This is the rear cover of a reception robot's column. It hides the frame and neck wiring, holds two buttons, and comes off for service.

Datum: floor under the robot's centre; y to the rear, z up.
- Skin: 204 wide and 100 deep to the rear at z = 590; 208 and 102 from z = 690. Behind a tray's rim, which rises from y = 10, z = 705 to y = 46, z = 740, it narrows to a 140 mm neck that ends near z = 843.
- A front panel meets it at y = 0, with a tongue 1.4 thick that reaches to y = 2.
- Below z = 534 a fixed shell surrounds it. The shell's opening starts at z = 382 and is ±71 wide at z = 433, ±91 at 516.
- Fixings: M3 nut at x = 0, y = 54, z = 396; M5 bag pegs at x = ±59, y = 86, z = 679, 100 N each.
- Stop button (28 across, 19 high) at z = 458 and release button (18 across) at z = 416, both with M16 necks.
- Side hatches, in windows 68 × 90, centred at y = 0, z = 612. Each snaps into this cover and the front panel, and comes out before the cover does.
- 2,000 a year.

It must come off straight to the rear while the shell round it stays. So below the shell's top it only fills the opening, with a 0.4 mm gap, and nothing hooks behind the edge.

A double-curved skin with deep wells, at 2,000 a year, is a job for injection moulding. PC-ABS stands knocks and bags better than plain ABS. The wall is 3 mm. Two slides form the halves of the hatch windows and their ledges.

The pegs are the upper fixings. Each bears on a 2.5 mm floor that lies on steel, so the bag's load doesn't bend the skin. One M3 screw holds the foot, in a well 6.4 mm wide.

The stop button sits in a 52 mm well, about 16 mm under the skin. Fingers fit round its 28 mm cap, yet it stands out only about 3 mm. Along the front edge a rebate takes the panel's tongue with 0.2 mm of play, so the 0.6 mm seam shows no light.

The part in FreeCAD (millimetres):

```python
"""Spine cover. The bell is the fixed shell round its lower part, and the cheeks are the bell's sides. Under their top the cover only fills the bell's opening, so that it comes off straight to the rear."""

import math
import FreeCAD as App
import Part
from FreeCAD import Vector

FRONT, REAR = -1, 1
SIDES = (1, -1)
WALL = 3  # large shells
THIN_WALL = 2.5  # the tray's wall
DRAFT = 0.75  # on the edges of openings, wells and trims
SEAM = 0.3  # gap between neighbouring covers
SIDE_SEAM = 0.6  # between front and rear shells, and beside the hatches: it takes up the scatter of the column frame's depth
LAP_INSET, LAP_PLAY = 1.6, 0.2  # along a seam, the front shell's tongue lies in a rebate of the rear shell
COLUMN_Z = 374
COLUMN_ROWS = ((360, 84, 72, 76, 2.9), (420, 91, 85, 87, 2.9), (500, 97, 95, 95, 2.9), (590, 102, 101, 100, 2.9), (690, 104, 104, 102, 2.9), (850, 104, 104, 102, 2.9))
SCOOP = {REAR: ((150, 262), (120, 274), (108, 286), (99, 305), (92, 336), (84, 392), (71, 473), (63, 514), (54, 556))}
SCOOP_CROWN = 7  # how far the scoop falls back 100 from the centre line
CHEEK_TOP, CHEEK_R = 534, 19
COLUMN_OPENING = {REAR: ((0, 382), (30, 386), (52, 401), (71, 433), (83, 474), (91, 516), (96, 560))}
HATCH_X, HATCH_Z, HATCH_SIZE, HATCH_R, HATCH_SLOPE, HATCH_LEAN = 99, 612, (68, 90), 14, 0.12, 1.7
STOP_Z, STOP_WELL_D, STOP_SEAT_Y = 458, 52, 75
RELEASE_Z, RELEASE_D, SWITCH_THREAD = 416, 18, 16
COVER_SCREW_Z, COVER_GAP = 396, 0.4
PEG_X = 59
PEG_Z = 679
RIM = ((-110, 667), (-50, 685), (10, 705), (34, 716), (46, 740), (50, 860))  # (y, z) of the black shells' top edge
NECK_EDGE = ((0, 843), (36, 842), (56, 836), (66, 822), (72, 798), (81, 756), (89, 731), (98, 713), (112, 694))
TRAY_Z, TRAY_FILLET = 660, 7
TRAY_ROWS = ((TRAY_Z, 97, 97, 78, 2.9), (850, 99.5, 99.5, 80.5, 2.9))
FRAME_BACK = 54
PEG_EAR_Y = 86


def tan(degrees):
    return math.tan(math.radians(degrees))


def polar(r, degrees):
    return r * math.cos(math.radians(degrees)), r * math.sin(math.radians(degrees))


def even(rows, count):
    """Rows at even steps, on curves that pass through the given ones and never overshoot them."""
    steps = [math.hypot(b[0] - a[0], max(abs(v - u) for u, v in zip(a[1:], b[1:]))) for a, b in zip(rows, rows[1:])]
    rates = [[(v - u) / h for u, v in zip(a, b)] for a, b, h in zip(rows, rows[1:], steps)]
    slopes = [rates[0], *([2 * p * q / (p + q) if p * q > 0 else 0 for p, q in zip(a, b)] for a, b in zip(rates, rates[1:])), rates[-1]]
    out = []
    for i in range(count):
        s, k = i * sum(steps) / (count - 1), 0
        while k < len(steps) - 1 and s > steps[k]:
            s, k = s - steps[k], k + 1
        t, h = s / steps[k], steps[k]
        out.append([(1 + 2 * t) * (1 - t) ** 2 * a + t * (1 - t) ** 2 * h * p + t * t * (3 - 2 * t) * b + t * t * (t - 1) * h * q
                    for a, b, p, q in zip(rows[k], rows[k + 1], slopes[k], slopes[k + 1])])
    return out


def spline(points):
    curve = Part.BSplineCurve()
    curve.interpolate(points)
    return curve.toShape()


def clamped_spline(points, first, last):
    """A cubic spline through points at the parameters 0, 1, 2 and so on, with the given end derivatives."""
    n = len(points) - 1
    c, d = [0.0], [first]
    for k in range(1, n):
        w = 4 - c[-1]
        d.append(((points[k + 1] - points[k - 1]) * 3 - d[-1]) * (1 / w))
        c.append(1 / w)
    rates = [first] * n + [last]
    for k in range(n - 1, 0, -1):
        rates[k] = d[k] - rates[k + 1] * c[k]
    poles = [points[0], points[0] + first * (1 / 3)]
    for k in range(1, n):
        poles.append(points[k] * 2 - points[k + 1] + (rates[k] * 2 + rates[k + 1]) * (1 / 3))
    poles += [points[n] - last * (1 / 3), points[n]]
    curve = Part.BSplineCurve()
    curve.buildFromPolesMultsKnots(poles, [4] + [1] * (n - 1) + [4], [float(k) for k in range(n + 1)], False, 3)
    return curve.toShape()


def arch(z, half, y0, y1, n, lean, spans=12):
    """Half a superellipse at height z, from (half, y0) over (0, y1) to (-half, y0). Its sides lean in by lean, the draft."""
    deep, turns = y1 - y0, [k * math.pi / 400 for k in range(401)]
    rise = [abs(math.sin(t)) ** (2 / n) if 0 < k < 400 else 0 for k, t in enumerate(turns)]
    fine = [Vector((half - lean * abs(deep) * r) * math.copysign(abs(math.cos(t)) ** (2 / n), math.cos(t)), y0 + deep * r, z) for t, r in zip(turns, rise)]
    run = [0.0]
    for a, b in zip(fine, fine[1:]):
        run.append(run[-1] + (b - a).Length)
    points, i = [fine[0]], 0
    for k in range(1, spans):
        s = run[-1] * k / spans
        while run[i + 1] <= s:
            i += 1
        points.append(fine[i] + (fine[i + 1] - fine[i]) * ((s - run[i]) / (run[i + 1] - run[i])))
    points.append(fine[-1])
    ways = [Vector(-lean * abs(deep), way * deep, 0).normalize() * (run[-1] / spans) for way in (1, -1)]
    return clamped_spline(points, *ways)


def closed(edge, *corners):
    """An edge shut by its chord, or by lines over the given corners."""
    a, b = edge.valueAt(edge.LastParameter), edge.valueAt(edge.FirstParameter)
    return Part.Wire([edge, *Part.makePolygon([a, *corners, b]).Edges])


def loft(wires, ruled=False):
    return Part.makeLoft(wires, True, ruled, False, 8)


def half_body(rows, side, inset, count):
    """The front or rear half of a lofted skin, set in by inset. It reaches a little past the seam at y = 0; a room reaches further, also at its ends."""
    laid, wires = even([(r[0], r[1], r[2 if side == FRONT else 3], r[4]) for r in rows], count), []
    for k, (z, half, deep, n) in enumerate(laid):
        a, b = laid[max(k - 1, 0)], laid[min(k + 1, count - 1)]
        steep = [math.hypot(1, (b[i] - a[i]) / (b[0] - a[0])) for i in (1, 2)]
        past = inset / 4 * ((k == count - 1) - (k == 0))
        wires.append(closed(arch(z + past, half - inset * steep[0], -side * (2 + inset / 4), side * (deep - inset * steep[1]), n, tan(1) * steep[0])))
    return loft(wires)


def column(side, inset=0.0):
    return half_body(COLUMN_ROWS, side, inset, 12)


def scoop(side):
    """All that lies behind the bell's scoop."""
    points, wires = spline([Vector(0, side * y, z) for y, z in SCOOP[side]]).discretize(15), []
    for x in (-190, 0, 190):
        back = Vector(x, -side * SCOOP_CROWN * (x / 100) ** 2, 0)
        face = [p + back for p in points]
        wires.append(closed(spline(face), Vector(x, -side * 20, face[-1].z), Vector(x, -side * 20, 150), Vector(x, side * 260, 150)))
    return loft(wires)


def scoop_y(side, x, z):
    inside = Part.makeLine(Vector(x, 0, z), Vector(x, side * 300, z)).common(scoop(side))
    return side * max(side * v.Y for v in inside.Vertexes)


def bowl(outset=0.0):
    """The inside of the tray and of the neck's front, or its outside."""
    (z0, *low), (z1, *high) = TRAY_ROWS
    r = TRAY_FILLET + outset

    def ring(z, less=0.0):
        half, front, rear = (a + (b - a) * (z - z0) / (z1 - z0) + outset - less for a, b in zip(low[:3], high))
        return Part.Wire([arch(z, half, 0, -front, low[3], tan(1)), arch(z, -half, 0, rear, low[3], -tan(1))])

    foot = loft([ring(z0 + TRAY_FILLET - polar(r, a)[1], r - polar(r, a)[0]) for a in (78, 58, 39, 20, 0)])
    return foot.fuse(loft([ring(z0 + TRAY_FILLET), ring(z1 - outset)], ruled=True))


def block(x, y, z):
    """A box between pairs of limits."""
    (x0, x1), (y0, y1), (z0, z1) = sorted(x), sorted(y), sorted(z)
    return Part.makeBox(x1 - x0, y1 - y0, z1 - z0, Vector(x0, y0, z0))


def rod(start, way, length, d, draft=0.0):
    """A cylinder from start along way; with draft it widens as it goes."""
    if draft:
        return Part.makeCone(d / 2, d / 2 + length * tan(draft), length, start, way)
    return Part.makeCylinder(d / 2, length, start, way)


def grown(points, by):
    """The points of an outline, each moved square to it: to the right of its run for a positive distance."""
    line, out = spline([Vector(x, y, 0) for x, y in points]), []
    for p, u in zip(points, line.Curve.getKnots()):
        way = line.tangentAt(u)
        out.append((p[0] + way.y * by, p[1] - way.x * by))
    return out


def mirrored(half):
    return [(-x, z) for x, z in half[:0:-1]] + list(half)


def outline_body(half, side, by=0.0, span=(-10, 190)):
    """A prism along y with a mirrored outline, shut by its chord; it widens toward that side."""
    wires = []
    for y in span:
        wires.append(closed(spline([Vector(x, side * y, z) for x, z in grown(mirrored(half), by + (y - 80) * tan(DRAFT))])))
    return loft(wires, ruled=True)


def above_rim():
    """All that lies above and ahead of the tray's rim."""
    edge = spline([Vector(-130, y, z) for y, z in RIM])
    return Part.Face(closed(edge, Vector(-130, RIM[0][0], RIM[-1][1]))).extrude(Vector(260, 0, 0))


def neck(inset=0.0):
    """The column as seen from behind, with the shoulders that narrow into the neck."""
    wires = []
    for y in (-125, 125):
        points = [Vector(x, y, z) for x, z in grown(mirrored(NECK_EDGE), inset + (y - 70) * tan(DRAFT))]
        wires.append(closed(spline(points), Vector(points[-1].x + 10, y, 300), Vector(points[0].x - 10, y, 300)))
    return loft(wires, ruled=True)


def past_seam(side):
    return block((-250, 250), (side * SIDE_SEAM / 2, -side * 60), (100, 900))


def lap():
    """The room of the rear shell's rebate for a front shell's tongue."""
    seam = max(column(FRONT, LAP_INSET - LAP_PLAY).Faces, key=lambda f: f.CenterOfMass.y)
    return seam.extrude(Vector(0, -5, 0)).translated(Vector(0, SIDE_SEAM / 2, 0))


def above_cheek(side):
    """All above the bell's cheeks, with the round corner where a cheek's top meets the scoop."""
    edge = scoop_y(side, 97, CHEEK_TOP - CHEEK_R)
    slope = -tan(1)
    top, foot = (edge - side * 4, CHEEK_TOP + slope * edge), (edge + side * 8, CHEEK_TOP - 45)
    outline = [(-side * 30, CHEEK_TOP - side * 30 * slope), top, foot, (side * 120, foot[1]), (side * 120, 600), (-side * 30, 600)]
    points = [Vector(-130, y, z) for y, z in outline]
    air = Part.Face(Part.makePolygon(points + points[:1])).extrude(Vector(260, 0, 0))
    corner = [e for e in air.Edges if (e.CenterOfMass - Vector(0, *top)).Length < 0.01]
    return air.makeFillet(CHEEK_R, corner)


def cup(foot, way, length, d, wall=2.2):
    """The outside of a well of that diameter."""
    return rod(foot, way, length, d + 2 * wall, DRAFT)


def well(foot, way, length, d, hole, floor=2.5):
    """The inside of a well, and the hole through its floor."""
    return [rod(foot + way * floor, way, length, d, DRAFT), rod(foot - way, way, floor + 2, hole)]


def rounded(points, r):
    """A closed outline with all its corners rounded."""
    arcs = []
    for k, p in enumerate(points):
        u = (points[k - 1] - p).normalize()
        v = (points[(k + 1) % len(points)] - p).normalize()
        turn = u.getAngle(v) / 2
        reach = r / math.tan(turn)
        middle = p + (u + v).normalize() * (r / math.sin(turn) - r)
        arcs.append((p + u * reach, middle, p + v * reach))
    edges = []
    for k, arc in enumerate(arcs):
        edges.append(Part.Arc(*arc).toShape())
        edges.append(Part.makeLine(arc[2], arcs[(k + 1) % len(arcs)][0]))
    return Part.Wire(edges)


def hatch_body(by=0.0, narrower=0.0, span=(-8, 60)):
    """A prism along x with the left hatch's slanted outline; it widens outward by the draft."""
    wires = []
    for x in span:
        more = by + x * tan(DRAFT)
        wide, high = HATCH_SIZE[0] / 2 + more - narrower, HATCH_SIZE[1] / 2 + more
        corners = [Vector(HATCH_X + x, a * wide, HATCH_Z + b * high + a * wide * HATCH_SLOPE) for a, b in ((-1, -1), (1, -1), (1, 1), (-1, 1))]
        wires.append(rounded(corners, HATCH_R + more))
    return loft(wires, ruled=True)


def hatch_openings():
    """The left and the right window for a hatch, each with a ledge at its front and rear edge."""
    beyond_seat = block((-100, 100), (-100, 100), (0, 100))
    beyond_seat.Placement = App.Placement(Vector(HATCH_X, 0, HATCH_Z), App.Rotation(Vector(0, 1, 0), 90 + HATCH_LEAN))
    left = hatch_body().common(beyond_seat).fuse(hatch_body(-0.1, 4, (-8, 3)))
    return left, left.mirror(Vector(0, 0, 0), Vector(1, 0, 0))


BACK = Vector(0, 1, 0)
CLEAR = {3: 3.4, 4: 4.5, 5: 5.5, 6: 6.6}


def rear_opening(by=0.0):
    return outline_body(COLUMN_OPENING[REAR], REAR, by, span=(20, 130))


RELEASE_SEAT_Y = 83


def spine_wells():
    """The rear cover's wells: foot, diameter, hole and floor."""
    return [(Vector(0, STOP_SEAT_Y - WALL, STOP_Z), STOP_WELL_D, SWITCH_THREAD + 0.2, WALL),
            (Vector(0, RELEASE_SEAT_Y - WALL, RELEASE_Z), RELEASE_D + 0.6, SWITCH_THREAD + 0.2, WALL),
            (Vector(0, FRAME_BACK, COVER_SCREW_Z), 6.4, CLEAR[3], 2.5),
            *((Vector(s * PEG_X, PEG_EAR_Y, PEG_Z), 16, CLEAR[5], 2.5) for s in SIDES)]


behind_bell = block((-120, 120), (-10, 120), (COLUMN_Z - 20, CHEEK_TOP + 10))
behind_bell = behind_bell.cut(rear_opening(-COVER_GAP)).cut(above_cheek(REAR).translated(Vector(0, COVER_GAP, COVER_GAP)))

room = column(REAR, WALL).common(neck(WALL))
for p, d, _, _ in spine_wells():
    room = room.cut(cup(p, BACK, 40, d))

cover = column(REAR).common(neck()).cut(room)
for tool in (past_seam(REAR), lap(), behind_bell, above_rim(), bowl(THIN_WALL + SEAM), *hatch_openings()):
    cover = cover.cut(tool)
for p, d, hole, floor in spine_wells():
    for tool in well(p, BACK, 40, d, hole, floor):
        cover = cover.cut(tool)

result = cover.removeSplitter()
Part.show(result)
```
